Please design the fixed part of a drone's outrunner motor. Zero is the arm's seat, which is 45 mm across.

- Arm: a pilot 15.8 mm across and 1.2 high, and four M3 screws on a 25 mm circle that reach 4 mm above the seat. Round the pilot the seat lets no air through, except at the leads' way.
- Stator: 42 mm outside, 14.05 mm bore, from 11 to 27 mm; its windings hang 2.8 mm lower.
- Shaft: 5 mm, in two 685 bearings (11 mm outside, 5 wide). The rotor's hub rests on the upper one at 27 mm. A 7 mm clip, its top at 1.9 mm, pulls up on the lower one.
- Bell: 50 mm outside, lower edge at 10.8 mm.
- Three 2.6 mm leads go down into the arm about 14 mm from the axis.

Thrust pulls upward with 38 N, and the stator's reaction is 0.76 N m. Air must get to the windings, and rain will. Four an aircraft, 3,200 a year.

Everything here is round and must run true to the shaft, so I turn it from 6061-T6 and mill only the holes, slots and hollow.

A tube 14 mm across, and 16 at its foot, carries the stator outside and both bearings inside. The bearing seats have a light press fit. The step between them, 9.8 mm in bore, stops the lower bearing from moving up, and so takes the 38 N of thrust. The stator rests on a 16 mm shoulder at 11 mm and is glued: 0.76 N m on a bond 14 mm across and 16 long is only 0.15 MPa.

The floor is 4 mm thick, to give the M3 threads their length. A 16 mm recess under it fits over the arm's pilot and leaves room for the shaft's clip. The rim ends at 10.3 mm, 0.5 below the bell. Inside it the base is hollow for the windings. Four side slots of 19 x 4.2 mm let air through. Of the four 7 mm holes in the floor, the leads fill one; the arm's seat shuts the other three, which pass no air and only save weight.

The model, in build123d:

```python
"""Motor base."""

import math
from functools import cache
from build123d import *

SEAT_D = 45
MOTOR_D, BASE_FLOOR, BASE_CONE_H, BASE_H, BASE_BORE = 50, 4, 7, 10.3, 45.4
TUBE_D = 14
TUBE_H = 27
SHOULDER_D = 16
STATOR_Z = 11
BEARING_D, BEARING_W, BEARING_STEP_D, CLIP_ROOM_D, CLIP_ROOM_H = 11, 5, 9.8, 16, 2
MOTOR_PCD, BASE_VENT_AT, BASE_VENT_D = 25, 14, 7
BASE_SLOT_Z, BASE_SLOT_W, BASE_SLOT_L, BASE_SLOT_R = 5.2, 4.2, 19, 20
BASE_GROOVE, BASE_GROOVE_Z = (35.8, 44), 1.5
SEAT_PRESS = 0.01
ADD, CUT = Mode.ADD, Mode.SUBTRACT
HERE = Location()


def outline(points, r=0):
    """A polygon with corners of radius r; a point's third number is its own radius."""
    runs = []
    for k, p in enumerate(points):
        at, radius = Vector(p[0], p[1]), p[2] if len(p) > 2 else r
        a, b = ((Vector(q[0], q[1]) - at).normalized() for q in (points[k - 1], points[(k + 1) % len(points)]))
        half = math.radians(a.get_angle(b)) / 2
        back = radius / math.tan(half)
        runs.append([at + a * back, at + (a + b).normalized() * (radius / math.sin(half) - radius), at + b * back] if radius else [at])
    edges = []
    for run, following in zip(runs, runs[1:] + runs[:1]):
        if len(run) == 3:
            edges.append(Edge.make_three_point_arc(*run))
        if (run[-1] - following[0]).length > 1e-6:
            edges.append(Edge.make_line(run[-1], following[0]))
    return Face(Wire(edges))


def rect(x0, x1, y0, y1, r=0):
    return outline([(x0, y0), (x1, y0), (x1, y1), (x0, y1)], r)


def disc(d, x=0, y=0):
    return Face(Wire.make_circle(d / 2, Plane((x, y, 0))))


def discs(d, spots):
    return [disc(d, x, y) for x, y in spots]


def slot(a, b, w):
    """A slot of width w with round ends about a and b."""
    turn = math.degrees(math.atan2(b[1] - a[1], b[0] - a[0]))
    return Pos(*a) * Rot(0, 0, turn) * rect(-w / 2, math.dist(a, b) + w / 2, -w / 2, w / 2, w / 2)


def polar(r, angle):
    return r * math.cos(math.radians(angle)), r * math.sin(math.radians(angle))


def circle_of(pcd, count, start=0):
    return [polar(pcd / 2, start + 360 * k / count) for k in range(count)]


def across(axis, at):
    """The sketch plane square to an axis. Its coordinates are x, y for z; y, z for x; x, z for y."""
    return {"z": Plane.XY.offset(at), "x": Plane.YZ.offset(at), "y": Plane.XZ.offset(-at)}[axis].location


def pad(faces, a, b, axis="z", at=HERE, mode=ADD):
    """Extrudes sketches from a to b along an axis of the frame at."""
    frame = Plane(at)
    way = {"x": frame.x_dir, "y": frame.y_dir, "z": frame.z_dir}[axis]
    extrude([at * across(axis, a) * f for f in (faces if isinstance(faces, list) else [faces])], b - a, dir=way, mode=mode)


def cut(faces, a, b, axis="z", at=HERE):
    pad(faces, a, b, axis, at, CUT)


def spin(profile, places=(HERE,), mode=ADD):
    """Revolves a profile of (r, z) about the z of each place."""
    add([place * Solid.revolve(across("y", 0) * outline(profile), 360, Axis.Z) for place in places], mode=mode)


def base_inside():
    """The bore of the motor base, from its foot up: room for the clip, and two bearing seats with a step between."""
    low, high, seat = CLIP_ROOM_H + BEARING_W, TUBE_H - BEARING_W, (BEARING_D - SEAT_PRESS) / 2  # M7 seats for 685 bearings
    return [(CLIP_ROOM_D / 2, 0), (CLIP_ROOM_D / 2, CLIP_ROOM_H), (seat + 0.3, CLIP_ROOM_H), (seat, CLIP_ROOM_H + 0.3), (seat, low), (BEARING_STEP_D / 2, low),
            (BEARING_STEP_D / 2, high), (seat, high), (seat, TUBE_H - 0.3), (seat + 0.3, TUBE_H)]


def base_outside():
    return [(TUBE_D / 2 - 0.3, TUBE_H), (TUBE_D / 2, TUBE_H - 0.3), (TUBE_D / 2, STATOR_Z), (SHOULDER_D / 2, STATOR_Z), (SHOULDER_D / 2, BASE_H), (MOTOR_D / 2, BASE_H), (MOTOR_D / 2, BASE_CONE_H), (SEAT_D / 2, 0)]


def base_slot():
    return slot(((BASE_SLOT_W - BASE_SLOT_L) / 2, BASE_SLOT_Z), ((BASE_SLOT_L - BASE_SLOT_W) / 2, BASE_SLOT_Z), BASE_SLOT_W)


@cache
def make_motor_base():
    with BuildPart() as base:
        spin(base_inside() + base_outside())
        cut(disc(BASE_BORE) - disc(SHOULDER_D), BASE_FLOOR, BASE_H)
        cut(disc(BASE_GROOVE[1]) - disc(BASE_GROOVE[0]), BASE_GROOVE_Z, BASE_FLOOR)
        cut([*discs(3, circle_of(MOTOR_PCD, 4, 45)), *discs(BASE_VENT_D, circle_of(2 * BASE_VENT_AT, 4))], 0, BASE_FLOOR)  # tapped M3; one hole for the wires, and three that the arm's seat shuts
        for k in range(4):
            cut(base_slot(), BASE_SLOT_R, MOTOR_D, "x", Rot(0, 0, 90 * k))
    return base.part


result = make_motor_base()
```
